Above a robotic mower's left front corner an ultrasonic sensor looks forward out of a scoop in the white shell, and a dark fairing is to frame that scoop. In plan, measured left from the middle and forward from the rear axle, the scoop is open to the front. It narrows from about 46 mm wide, between 120 and 166 mm left at 350 mm forward, to about 23 mm at its rear end, between 138 and 161 mm left at 285 mm forward. Nothing may hang into it. A separate corner panel begins 171.2 mm left. The shell is doubly curved here, painted, and must not be pierced. The fairing sees sun, rain and brushing twigs but carries no load. 10,000 are made a year.

With no load to carry, the fairing can be a thin skin. I mould it in dark ASA, which holds its colour in the sun unpainted.

Its underside copies the shell's surface with 0.05 mm for the bond, and its outside runs parallel, 2 mm above the shell. An even wall warps less as it cools, and the close fit lets thin tape hold it, so the shell needs no holes.

In plan it is a fork that opens forward. Two horns run along the scoop's sides, and they join about 4 mm behind its rear end, so the sensor's view stays free. Behind that the body tapers to a point about 198 mm ahead of the axle. The outer edge stays at most 170.5 mm from the middle, which leaves 0.7 mm to the corner panel. An edge at 171 mm would leave only about 0.2 mm. Taped trim can't be placed that closely and could keep the panel from seating.

A shallow hollow, 0.8 mm deep, runs along the outer flank as a shadow line and leaves about 1.15 mm of wall there.

The model, in CadQuery:

```python
"""Brow left, the fairing round the scoop. X points to the mower's left, Y to its rear and Z up from the ground; the rear axle is at y = 0, so forward is negative."""

import math
import cadquery as cq

HEM_Z, SPINE_Z = 20, 220      # the lofted hull begins and ends at these heights
HULL = {
    "hem": (0, [(0, -462), (62, -461), (105, -455), (138, -448), (178, -431), (209, -410), (218, -368), (220, -330), (223, -290), (219, -240),
        (213, -193), (213, -140), (213, -60), (213, 30), (213, 115), (212, 169), (150, 170), (70, 170), (20, 170)]),
    "bumper": (9, [(0, -458, 81), (61, -457, 81), (104, -451, 81), (136, -445, 81), (176, -428, 81), (206, -408, 82), (214, -367, 82), (215, -329, 76), (216, -290, 72), (213, -240, 72),
        (209, -193, 72), (209, -140, 72), (210, -60, 72), (210, 30, 72), (210, 113, 72), (209, 167, 72), (149, 168, 72), (70, 168, 72), (20, 168, 72)]),
    "ledge": (5, [(0, -446, 89), (50, -445, 89), (88, -442, 89), (118, -437, 89), (162, -422, 90), (196, -400, 92), (209, -365, 95), (211, -328, 102), (209, -290, 112), (206, -240, 120),
        (204, -193, 124), (205, -140, 124), (206, -60, 124), (207, 30, 124), (207, 111, 124), (205, 165, 124), (147, 166, 124), (70, 166, 124), (20, 166, 124)]),
    "flank": (30, [(0, -445, 128), (49, -444, 128), (87, -441, 128), (117, -437, 128), (159, -420, 132), (189, -395, 138), (197, -358, 148), (198, -324, 160), (198, -290, 170), (198, -241, 182),
        (198, -193, 192), (199, -140, 194), (201, -60, 194), (202, 30, 192), (202, 108, 178), (199, 162, 158), (145, 164, 158), (70, 164, 158), (20, 164, 158)]),
    "shoulder": (9, [(0, -444, 166), (48, -443, 166), (86, -440, 166), (115, -435, 169), (155, -417, 176), (179, -389, 184), (182, -352, 192), (182, -322, 200), (182, -290, 209), (183, -242, 221),
        (186, -193, 230), (190, -140, 237), (194, -60, 243), (196, 30, 243), (196, 105, 224), (191, 156, 196), (141, 161, 198), (68, 161, 200), (20, 161, 200)]),
    "brow": (10, [(0, -432, 169), (47, -431, 169), (84, -430, 168), (105, -422, 170), (130, -400, 176), (146, -372, 184), (156, -336, 194), (166, -318, 202), (159, -287, 232), (161, -240, 232),
        (166, -193, 240), (171, -140, 253), (174, -60, 258), (178, 30, 254), (177, 100, 241), (172, 146, 216), (131, 153, 214), (64, 153, 214), (19, 153, 214)]),
    "floor": (5, [(0, -422, 173), (46, -421, 173), (82, -421, 172), (100, -413, 172), (108, -386, 175), (113, -360, 181), (117, -336, 186), (123, -320, 213), (132, -289, 227), (140, -240, 233),
        (145, -193, 243), (148, -140, 256), (150, -60, 260), (153, 30, 258), (152, 94, 248), (149, 136, 227), (119, 142, 222), (58, 142, 223), (18, 142, 223)]),
    "ridge": (7, [(0, -412, 177), (45, -411, 177), (79, -411, 176), (93, -405, 180), (98, -380, 190), (103, -355, 200), (106, -332, 208), (109, -313, 214), (112, -282, 222), (115, -240, 230),
        (118, -193, 239), (123, -140, 248), (128, -60, 256), (132, 25, 257), (131, 88, 242), (127, 125, 230), (104, 131, 227), (52, 131, 228), (17, 131, 228)]),
    "valley": (30, [(0, -365, 197), (36, -365, 196), (58, -364, 196), (68, -358, 197), (75, -346, 201), (79, -331, 205), (82, -312, 209), (84, -295, 211), (86, -268, 213), (89, -232, 217),
        (93, -188, 223), (97, -138, 229), (100, -60, 233), (102, 22, 234), (102, 78, 232), (100, 110, 231), (84, 116, 230), (44, 117, 230), (15, 117, 230)]),
    "well": (12, [(0, -320, 213), (24, -320, 213), (38, -318, 213), (46, -315, 213), (52, -311, 213), (56, -304, 213), (58, -294, 214), (59, -280, 214), (60, -258, 214), (63, -226, 216),
        (67, -184, 221), (70, -136, 225), (72, -60, 227), (72, 20, 228), (72, 70, 229), (71, 96, 229), (60, 100, 229), (34, 100, 229), (12, 100, 229)]),
    "spine": (0, [(0, -282), (8, -282), (14, -281), (18, -279), (21, -276), (23, -272), (24, -266), (25, -258), (26, -244), (27, -218),
        (28, -180), (29, -134), (30, -60), (30, 14), (30, 46), (29, 60), (24, 63), (15, 63), (6, 63)]),
}
BROW = [(114, -335, 0.5), (124, -306, 20), (138, -281, 8), (161, -281, 8), (168, -303, 30), (169.5, -319, 0.5), (170.5, -290, 30), (170.5, -198, 0.5), (149, -234, 100), (127, -274, 100), (111, -322, 3)]
BROW_THICK, SCOOP_DEEP = 2, 0.8
SCOOP = [(174, -290, 0), (174, -202, 0), (163, -231, 60), (160, -263, 30)]           # in the brow's outer flank
TAPE = 0.05                   # bond line under trim


def outline(corners, z=0.0):
    """A closed wire through corners (x, y, radius), listed anticlockwise."""
    ends = []
    for a, b, c in zip([corners[-1], *corners], corners, [*corners[1:], corners[0]]):
        u = cq.Vector(b[0] - a[0], b[1] - a[1]).normalized()
        v = cq.Vector(c[0] - b[0], c[1] - b[1]).normalized()
        turn = math.atan2(u.cross(v).z, u.dot(v))
        out = (cq.Vector(u.y, -u.x) + cq.Vector(v.y, -v.x)).normalized()
        tip, r = cq.Vector(b[0], b[1]), b[2]
        leg = r * math.tan(abs(turn) / 2)
        ends.append((tip - u * leg, tip - out * math.copysign(r / math.cos(turn / 2) - r, turn), tip + v * leg))
    wire = cq.Workplane("XY", origin=(0, 0, z)).moveTo(ends[0][0].x, ends[0][0].y)
    for i, (start, middle, end) in enumerate(ends):
        if i:
            wire = wire.lineTo(start.x, start.y)
        if (end - start).Length > 1e-6:
            wire = wire.threePointArc((middle.x, middle.y), (end.x, end.y))
    return wire.close()


def prism(corners, z0, z1):
    """An extrusion of an outline from z0 to z1."""
    return outline(corners, z0).extrude(z1 - z0)


def blended(points, radii):
    """Control points of a section whose corners are rounded."""
    out = [points[0]]
    for a, b, c, r in zip(points, points[1:], points[2:], radii[1:]):
        out += [b + (a - b) * min(r / (a - b).Length, 0.36), b, b + (c - b) * min(r / (c - b).Length, 0.36)]
    return [*out, points[-1]]


def faired(row):
    """Points at half steps along the smooth curve that a row of control points pulls."""
    out = [row[0]]
    for k in range(len(row) - 1):
        a, b, c, d = row[k - 1] if k else row[0] * 2 - row[1], row[k], row[k + 1], row[k + 2] if k + 2 < len(row) else row[-1] * 2 - row[-2]
        out += [(a + (b + c) * 23 + d) * (1 / 48), (b + c * 4 + d) * (1 / 6)]
    return out


def net(lines, radii, proud):
    """The control points of each section through feature lines, moved out by proud."""
    rows = [blended(points, radii) for points in zip(*map(faired, lines))]
    out, last = [], len(rows[0]) - 1
    for j, row in enumerate(rows):
        out.append([])
        for i, p in enumerate(row):
            along = rows[min(j + 1, len(rows) - 1)][i] - rows[max(j - 1, 0)][i]
            n0, n1 = (along.cross(row[k] - row[k - 1]).normalized() for k in (max(i, 1), min(i + 1, last)))
            out[-1].append(p + (n0 + n1).normalized() * (proud * (2 / (1 + n0.dot(n1))) ** 0.25))
    return out


def section(poles):
    """The cubic spline that control points pull, drawn through its points at whole parameters."""
    last = len(poles) - 3
    points = []
    for k in range(last + 1):
        a, b, c, d = (min(max(k + step, 0), last) for step in (-2, -1, 1, 2))
        p = poles[k] + (poles[k + 1] - poles[k]) * ((k - a) / (c - a))
        q = poles[k + 1] + (poles[k + 2] - poles[k + 1]) * ((k - b) / (d - b))
        points.append(p + (q - p) * ((k - b) / (c - b)))
    return cq.Edge.makeSpline(
        points,
        tangents=[(poles[1] - poles[0]) * 3, (poles[-1] - poles[-2]) * 3],
        parameters=[float(k) for k in range(last + 1)],
        scale=False,
    )


def hull(proud=0.0):
    """The shell's outer body without its arches, or the body that stands proud of it (a room inside, if negative)."""
    lines = [[cq.Vector(*p, *{"hem": [HEM_Z], "spine": [SPINE_Z]}.get(name, [])) for p in points] for name, (_, points) in HULL.items()]
    lines = [[cq.Vector(-p.x, p.y, p.z) for p in line[:0:-1]] + line for line in lines]
    sections = [
        section([
            cq.Vector(row[0].x, row[0].y, HEM_Z + min(proud, 0)),
            *row[1:-1],
            cq.Vector(row[-1].x, row[-1].y, SPINE_Z + proud),
        ])
        for row in net(lines, [r for r, _ in HULL.values()], proud)
    ]
    sides = cq.Solid.makeLoft([cq.Wire.assembleEdges([e]) for e in sections]).Faces()[0]
    tail = cq.Face.makeRuledSurface(sections[-1], sections[0])
    rims = [e for e in (*sides.Edges(), *tail.Edges()) if abs(e.startPoint().z - e.endPoint().z) < 1]
    ends = [
        cq.Face.makeFromWires(cq.Wire.assembleEdges([e for e in rims if abs(e.startPoint().z - z) < 20]))
        for z in (HEM_Z, SPINE_Z)
    ]
    solid = cq.Solid.makeSolid(cq.Shell.makeShell([sides, tail, *ends])).fix()
    return cq.Workplane(obj=solid)


def brow_outline():
    return prism(BROW, 170, 260)


def brow_scoop():
    return prism(SCOOP, 170, 260).cut(hull(BROW_THICK - SCOOP_DEEP))


def make_brow_left():
    return (
        brow_outline()
        .intersect(hull(BROW_THICK))
        .cut(hull(TAPE))
        .cut(brow_scoop())
    )


result = make_brow_left()
```
